Please close the underside of a box beam's end on a 10 t rail cart. Measure from the inner face of the beam's last diaphragm. The two side webs stand 266 mm apart. Their lower edges run level, then climb at 45° through a 200 mm radius; the level and sloping lines would meet 265 mm out. The beam's end plate stands 490 mm out. The diaphragm is 10 mm thick and its foot is 25 mm above the webs' level edge; your part passes under it. The piece ties the webs together and keeps dirt out. Payload bending is small here, but a lifting point on the outer web nearby pulls with up to 21 kN. It works in a dusty steelworks. We need 240 a year.

The part must follow the webs' knee in one piece, so I cut a strip of 15 mm S235 by laser and roll the bend. Welding two flats at the knee would put a seam across the corner.

At 15 mm thick under the diaphragm's foot, it leaves 10 mm of web standing below it, a land for the long fillet welds. The same land along the curve makes the inside radius 200 - 10 - 15 = 175 mm. Bending to that radius stretches the outer skin by about 7.5 / 182.5 = 4 %, which S235 takes cold.

The level part is 182 mm long, where the webs' curve begins. After 45° of bend, a straight 244 mm runs up the slope and stops 1 mm short of the end plate. Once the end plate is on, a sealing weld closes that gap from below, right across it, to keep dirt out. A straight of 240 mm would leave a slot of about 4 mm, which is wide for a weld to bridge. The width is the full 266 mm between the webs.

The model, in CadQuery:

```python
"""End flange."""

import math
import cadquery as cq

AXLE_Y = 1010
BEAM_W = 290
WEB_T = 12
BEAM_KNEE_Y = 1500
BEAM_RISE = 45
BEAM_R = 200
BEAM_INSIDE = BEAM_W - 2 * WEB_T
BEAM_FLANGE_T, WELD_LAND = 15, 10
WELL = 450
END_FLANGE_FLAT = BEAM_KNEE_Y - BEAM_R * math.tan(math.radians(BEAM_RISE / 2)) - AXLE_Y - WELL / 2
END_FLANGE_R, END_FLANGE_SLOPE = BEAM_R - WELD_LAND - BEAM_FLANGE_T, 244  # inside radius, straight length up the slope, to 1 short of the end plate

roll = math.radians(BEAM_RISE)
outside_r = END_FLANGE_R + BEAM_FLANGE_T

flange = (
    cq.Workplane("XZ")
    .lineTo(END_FLANGE_FLAT, 0)
    .tangentArcPoint((outside_r * math.sin(roll), outside_r * (1 - math.cos(roll))), relative=True)
    .polarLine(END_FLANGE_SLOPE, BEAM_RISE)
    .polarLine(BEAM_FLANGE_T, BEAM_RISE + 90)
    .polarLine(END_FLANGE_SLOPE, BEAM_RISE + 180)
    .tangentArcPoint((END_FLANGE_FLAT, BEAM_FLANGE_T), relative=False)
    .lineTo(0, BEAM_FLANGE_T)
    .close()
    .extrude(BEAM_INSIDE / 2, both=True)
)

result = flange
```
